Inside a robot's column, this piece carries the whole arm up and down. Positions count from the lift screw's axis, x forward and y across. Four guide blocks, 32 x 42 mm, end at x = -5 on y = ±34, each with four M3 threads 4 mm deep at 25 x 20 mm; the ball nut is 28 mm across and 47 mm long, including a 48 x 10 mm flange with six 5.5 mm holes on 38 mm; and at the top of the travel a 36 mm bearing housing on the screw's axis reaches 59 mm below the carriage's upper end. The arm's plate lies at x = 33 outside the 110 mm wide column, reached only through side slits from x = 3 to 12. Between the buffers are 360 mm, of which 200 mm must be travel. Tipping moment is 80 N m in use and 150 N m in a power cut. Grease for the blocks comes from above, and for the nut from the +y side, to a port in the upper face of its flange at x = 8, y = 19.5. On that side two inductive limit switches look forward from x = 3, and a stay for the arm's cables is held by two M4 screws 14 mm apart. We need 200 a year.

The piece has to join parts inside the column to a plate outside it, so I mill it from one block of 6061-T6. A 6.5 mm web passes through each slit, with 1.5 and 1 mm of air, and ends in a wing 11 mm wide that takes the plate's M5 screws and a dowel.

At 110 mm long it leaves 250 mm of travel. A tunnel 37.4 mm wide lets the bearing housing in; without it the travel would be 191 mm, too little. In front of the tunnel 8 mm of metal remains.

The block centres stand 57 mm apart, so 150 N m puts 150 / 0.057 / 2 = 1.3 kN on each block. The M3 screws come from the front and stop 0.5 mm short of the threads' floors. The nut's bore is 28.5 mm, so the nut can settle on the screw's line before it is tightened. A drilled gallery down each side feeds two blocks from a nipple on the upper end.

The model, in CadQuery:

```python
"""Carriage."""

import math
import cadquery as cq

PITCH = {3: 0.5, 4: 0.7, 5: 0.8, 6: 1.0}
CLEAR = {3: 3.4, 4: 4.5, 5: 5.5, 6: 6.6}
COUNTERBORE = {3: (6.0, 4.0), 4: (7.5, 4.5), 5: (9.0, 5.5), 6: (10.5, 7.0)}  # diameter, depth
COUNTERSINK = 2.24  # ISO 10642 head, in diameters
DRILL_POINT = 140
RAIL_X = -21
WING_DOWEL_PRESS = (4, 8)  # ISO 2338; diameter, depth; pressed to the floor of the hole
RAIL_Y = 34  # MGN15
BLOCK_H, BLOCK_LENGTH, BLOCK_ACROSS, BLOCK_ALONG = 16, 42, 25, 20  # MGN15C
NUT_D, NUT_FLANGE, NUT_T, NUT_CIRCLE = 28, 48, 10, 38  # 1610 flanged ball nut
GALLERY_M, GALLERY_D, GALLERY_DEPTH, GALLERY_TAP = 8, 6.8, 79, 8
GALLERIES, GREASE_PORT = [(3, s * RAIL_Y) for s in (-1, 1)], 2.5
NUT_WAY_M, NUT_WAY_X, NUT_WAY_Y, NUT_WAY_Z, NUT_WAY_TAP, NUT_WAY_DEPTH = 5, 8, 19.5, 15.5, 6, 50
CARRIAGE_L, CARRIAGE_W, WING_T, WING_BACK, WING_FRONT = 110, 136, 11, 4.5, 33
BELLY_X, BELLY_W, DECK_X, HUMP_X, HUMP_W = RAIL_X + BLOCK_H, 100, 11, 27, 56
NUT_BOSS_X, NUT_BOSS_W, TUNNEL_Z, TUNNEL_W, TUNNEL_X, TUNNEL_R = -20, 35, 46, 37.4, 19, 6.5
NUT_RECESS, NUT_BORE, NUT_TAP = NUT_FLANGE + 1, 40, 12
NUT_ROOM = NUT_D + 0.5  # the nut floats 0.25 each way until it has found the screw's line
BLOCKS_Z = (NUT_T + 1 + BLOCK_LENGTH / 2, CARRIAGE_L - BLOCK_LENGTH / 2)
INNER_SEAT, OUTER_SEAT = BELLY_X + 26.5, BELLY_X + 12.5  # M3x30 and M3x16 stay 0.5 off the floor of the blocks' threads
WING_Y = (CARRIAGE_W - WING_T) / 2
WING_HOLES, WING_DOWEL_Z, WING_TAP = (7.5, 22, 55, 88, 102.5), 75, 11
TARGETS, TARGET_TAP = [(61.5, WING_HOLES[k]) for k in (0, -1)], 9  # steel screw heads that the limit switches sense
SIDE_HOLES_X, SIDE_HOLES = 17, (47.5, 62.5)
WING_STAY_Z = 88  # a sheet stay for the arm's cables
WING_STAY_HOLES = [WING_STAY_Z + y for y in (-7, 7)]
UP, DOWN, FRONT, BACK = (0, 0, 1), (0, 0, -1), (1, 0, 0), (-1, 0, 0)


def circle_of(d, n, start=0.0):
    """n places on a circle."""
    return [(d / 2 * math.cos(math.radians(start + 360 * k / n)), d / 2 * math.sin(math.radians(start + 360 * k / n))) for k in range(n)]


NUT_HOLES = circle_of(NUT_CIRCLE, 4, 45)
INNER_HOLES, OUTER_HOLES = ([(s * (RAIL_Y + way * BLOCK_ACROSS / 2), z + e * BLOCK_ALONG / 2) for s in (-1, 1) for z in BLOCKS_Z for e in (-1, 1)] for way in (-1, 1))


def mirrored(half):
    """An outline from its half on +y."""
    return half + [(x, -y) for x, y in reversed(half)]


def holes(profile, points, way):
    """Cutters of a profile of (radius, z), on faces that look along way: holes go in against it."""
    cutter = cq.Workplane("XZ").polyline(profile).close().revolve(360, (0, 0, 0), (0, 1, 0)).val()
    return cq.Workplane("XY").newObject([cutter.moved(cq.Plane(origin=p, normal=way).location) for p in points])


def drill_end(d, depth):
    return [(d / 2, -depth), (0, -depth - d / 2 / math.tan(math.radians(DRILL_POINT / 2)))]


def tapped(m, depth):
    """A blind thread, drilled three pitches deeper."""
    core = m - PITCH[m]
    return [(0, 0), (m / 2, 0), (m / 2, -depth), (core / 2, -depth), *drill_end(core, depth + 3 * PITCH[m])]


def grease_way(m, d, thread, depth):
    """A passage whose mouth is tapped for a nipple."""
    return [(0, 0), (m / 2, 0), (m / 2, -thread), (d / 2, -thread), *drill_end(d, depth)]


def reamed(d, depth):
    """A blind H7 dowel hole, drilled 0.2 under and 1 deeper."""
    return [(0, 0), (d / 2, 0), (d / 2, -depth), (d / 2 - 0.1, -depth), *drill_end(d - 0.2, depth + 1)]


def drilled(d, depth):
    return [(0, 0), (d / 2, 0), (d / 2, -depth), (0, -depth)]


def counterbored(m, depth, sizes=None):
    d, sunk = sizes or COUNTERBORE[m]
    return [(0, 0), (d / 2, 0), (d / 2, -sunk), (CLEAR[m] / 2, -sunk), (CLEAR[m] / 2, -depth), (0, -depth)]


side = CARRIAGE_W / 2
half = [(HUMP_X, HUMP_W / 2), (DECK_X, HUMP_W / 2), (DECK_X, side - WING_T), (WING_FRONT, side - WING_T), (WING_FRONT, side),
        (WING_BACK, side), (WING_BACK, BELLY_W / 2), (BELLY_X, BELLY_W / 2)]
nut_boss = (
    cq.Workplane("XY", origin=(NUT_BOSS_X, 0, NUT_T))
    .box(BELLY_X - NUT_BOSS_X, NUT_BOSS_W, TUNNEL_Z - NUT_T, centered=(False, True, False))
)
# the tunnel passes over the bearing cartridge
tunnel = (
    cq.Workplane("XY", origin=(BELLY_X, 0, TUNNEL_Z))
    .box(TUNNEL_X - BELLY_X, TUNNEL_W, CARRIAGE_L, centered=(False, True, False))
    .edges("|X").fillet(TUNNEL_R)
)
carriage = (
    cq.Workplane("XY")
    .polyline(mirrored(half)).close()
    .extrude(CARRIAGE_L)
    .union(nut_boss)
    .cut(tunnel)
    .cut(holes(drilled(NUT_RECESS, NUT_T), [(0, 0, 0)], DOWN))
    .cut(holes(drilled(NUT_ROOM, NUT_BORE), [(0, 0, NUT_T)], DOWN))
    .cut(holes(tapped(5, NUT_TAP), [(x, y, NUT_T) for x, y in NUT_HOLES], DOWN))
)
for top, seat, places in ((HUMP_X, INNER_SEAT, INNER_HOLES), (DECK_X, OUTER_SEAT, OUTER_HOLES)):
    screw_hole = counterbored(3, top - BELLY_X, (COUNTERBORE[3][0], top - seat))
    carriage = carriage.cut(holes(screw_hole, [(top, y, z) for y, z in places], FRONT))

targets = [(WING_BACK, y, z) for y, z in TARGETS]
head = COUNTERSINK * 5 / 2
carriage = (
    carriage
    .cut(holes(tapped(5, TARGET_TAP), targets, BACK))
    .cut(holes([(0, 0), (head, 0), (0, -head)], targets, BACK))
)
for s in (-1, 1):
    carriage = (
        carriage
        .cut(holes(tapped(5, WING_TAP), [(WING_FRONT, s * WING_Y, z) for z in WING_HOLES], FRONT))
        .cut(holes(reamed(*WING_DOWEL_PRESS), [(WING_FRONT, s * WING_Y, WING_DOWEL_Z)], FRONT))
        .cut(holes(drilled(4, WING_T), [(SIDE_HOLES_X, s * side, z) for z in SIDE_HOLES], (0, s, 0)))
    )
carriage = (
    carriage
    .cut(holes(drilled(4, WING_T), [(SIDE_HOLES_X, side, z) for z in WING_STAY_HOLES], (0, 1, 0)))
    .cut(holes(grease_way(GALLERY_M, GALLERY_D, GALLERY_TAP, GALLERY_DEPTH), [(x, y, CARRIAGE_L) for x, y in GALLERIES], UP))
    .cut(holes(drilled(GREASE_PORT, GALLERIES[0][0] - BELLY_X), [(BELLY_X, y, z) for _, y in GALLERIES for z in BLOCKS_Z], BACK))
    .cut(holes(grease_way(NUT_WAY_M, NUT_WAY_M - PITCH[NUT_WAY_M], NUT_WAY_TAP, NUT_WAY_DEPTH), [(NUT_WAY_X, side, NUT_WAY_Z)], (0, 1, 0)))
    .cut(holes(drilled(GREASE_PORT, NUT_WAY_Z - NUT_T), [(NUT_WAY_X, NUT_WAY_Y, NUT_T)], DOWN))
)

result = carriage
```
